This is the foremost bulkhead in a small unmanned aircraft. It keeps the nose in shape and holds the front end of the battery tray. Datum: the centre line, in the plane where upper and lower shell meet; z is up.

- At the bulkhead's front face the shells' inside is a rounded hexagon: 49.6 mm to each side at z 0, top at z 35.9 (flat about 57 wide), bottom at z -51.1 (flat about 70 wide). It widens aft by about 0.4 mm per mm on each side.
- A strip behind the shells' seam runs past on both sides, from z -12 to 12. It leaves 42.4 mm to each side.
- The tray is 3 mm thick, with its upper face at z -36. It has a tab 30 mm wide and a shoulder 52 mm wide.
- A 3 g stop pushes the 3.7 kg battery forward: 109 N through the tray.
- -10 to +40 °C; 50 a year.

The frame is a flat plate with one slot and an odd outline, so I cut it by laser from 3 mm plywood, which glues well to shells and tray.

The shells are steep here. A square-cut edge can touch them only at its front corner, so I draw the outline to the shells' inside at the front face, without a glue gap. The wedge that opens behind that corner fills with glue. Some 700 mm² of edge then carries the 109 N at under 0.2 MPa.

Notches 24.3 mm high let the seam strip pass unbroken. The tab's slot is 30.3 x 3.3 mm, which leaves 0.15 mm of glue all round, and the tray's shoulder bears on the plate beside it.

A 52 x 50 mm window with 14 mm corners saves about 5 g. It leaves nearly 8 mm of wood above the slot and 16 mm at each side.

CAD program (CadQuery, mm):

```python
"""Nose frame. The shells are steep here: they touch its front corner, and the glue fills the wedge behind it.
The plate is drawn lying flat: its y is the height from the plane where the shells meet, and its upper face, at z 3, is the front one."""

import math
import cadquery as cq

SHELL = 1.2
WALL = 1.0
BOND = 0.15
PLAY = 0.3
FIT = 2 * BOND  # across a bonded seat
PLY, TAB_W = 3, 30
HULL_ROWS = [(-420, 3, 2, 2, 3, 2), (-417, 11, 6, 8, 13, 8), (-408, 21, 13, 14, 26, 16), (-390, 34, 21, 22, 39, 26), (-365, 46, 32, 27, 49, 33),
             (-330, 60, 48, 33, 58, 40), (-280, 74, 72, 39, 68, 47), (-225, 83, 89, 43, 76, 53), (-135, 92, 96, 44, 87, 58), (-58, 96, 96, 43, 94, 61),
             (0, 97, 93, 42, 96, 62), (115, 98, 87, 40, 98, 62), (230, 95, 81, 38, 93, 57), (288, 90, 76, 37, 88, 53), (360, 78, 65, 34, 79, 45),
             (440, 63, 55, 31, 68, 36), (540, 48, 44, 27, 53, 28), (640, 38, 34, 25, 39, 23), (780, 31, 25, 22, 30, 21), (918, 24, 18, 19, 26, 19)]
FRAME_Y = dict(nose=-352, battery=-160, front=-1, main=116.4, rear=252, tail=515)
SEAM_LAP, LONGERON_W, LONGERON_T = 12, 7, 1.2  # a strip laps both shells all along their seam; its inward flange begins aft of this frame
BATTERY_DECK = -36


def row_at(rows, at):
    """The row at that place, on curves that pass through the given rows and never overshoot them."""
    k = max([0] + [i for i in range(len(rows) - 1) if rows[i][0] <= at])
    rate = lambda i, c: (rows[i + 1][c] - rows[i][c]) / (rows[i + 1][0] - rows[i][0])

    def slope(i, c):
        p, q = rate(max(i - 1, 0), c), rate(min(i, len(rows) - 2), c)
        return 2 * p * q / (p + q) if p * q > 0 else 0

    h = rows[k + 1][0] - rows[k][0]
    t = (at - rows[k][0]) / h
    return [(1 + 2 * t) * (1 - t) ** 2 * rows[k][c] + t * (1 - t) ** 2 * h * slope(k, c) + t * t * (3 - 2 * t) * rows[k + 1][c] + t * t * (t - 1) * h * slope(k + 1, c)
            for c in range(1, len(rows[0]))]


def hull_half(y, side, inset=0.0):
    """Points (x, z) on the port half of the back (side 1) or belly (side -1), from the chine to the centre line, inset under the surface."""
    here, ahead = ((row[0], *(row[1:3] if side > 0 else row[3:])) for row in (row_at(HULL_ROWS, y), row_at(HULL_ROWS, y + 0.5)))
    wide, high, flat = (size - inset * share * math.hypot(1, (later - size) / 0.5) for size, later, share in zip(here, ahead, (1.08, 1, 0.6)))
    flat = min(flat, 0.85 * wide)
    lean = lambda share: (wide + (flat - wide) * share, high * (0.1 + 0.88 * share))
    net = [(wide, -0.1 * high), (wide, 0), lean(0), lean(0.3), lean(0.72), lean(1), (0.62 * flat, high), (0, high), (-0.62 * flat, high)]
    return [((a[0] + 4 * b[0] + c[0]) / 6, side * (a[1] + 4 * b[1] + c[1]) / 6) for a, b, c in zip(net, net[1:], net[2:])]


def hull_curve(y, side, inset=0.0):
    """The back or belly across the fuselage at y, from the port chine to the starboard one, laid flat."""
    half = hull_half(y, side, inset)
    half[0] = (half[0][0], 0)
    points = [cq.Vector(x, z, 0) for x, z in half] + [cq.Vector(-x, z, 0) for x, z in half[-2::-1]]
    rise = half[1][1]
    return cq.Edge.makeSpline(points, tangents=[cq.Vector(0, rise, 0), cq.Vector(0, -rise, 0)], parameters=list(range(len(points))), scale=False)


def chine_x(y):
    """The inside of the shells at their port seam, less a bond line."""
    return hull_half(y, 1, SHELL + BOND)[0][0]


name = "nose"
windows = [(0, -3, 52, 50, 14)]
slots = [BATTERY_DECK]

y = FRAME_Y[name]
narrow = y + math.copysign(PLY / 2, y)
flange = chine_x(narrow) - LONGERON_W - PLAY
strip = min(row_at([(abs(z), x) for x, z in hull_half(narrow, side, SHELL + BOND + WALL)[:-1]], SEAM_LAP)[0] for side in (1, -1)) - PLAY

outline = cq.Wire.assembleEdges([hull_curve(narrow, side, SHELL) for side in (1, -1)])
plate = (
    cq.Workplane("XY")
    .newObject([outline])
    .toPending()
    .extrude(PLY)
    .pushPoints([(side * (strip + 20), 0) for side in (1, -1)])
    .rect(40, 2 * SEAM_LAP + FIT)
    .cutThruAll()
    .pushPoints([(side * (flange + 20), BOND + LONGERON_T / 2) for side in (1, -1)])
    .rect(40, LONGERON_T + FIT)
    .cutThruAll()
    .pushPoints([(0, deck - PLY / 2) for deck in slots])
    .rect(TAB_W + FIT, PLY + FIT)
    .cutThruAll()
)
for x, z, wide, high, r in windows:
    plate = plate.cut(cq.Workplane("XY").center(x, z).rect(wide, high).extrude(PLY).edges("|Z").fillet(r))

result = plate
```
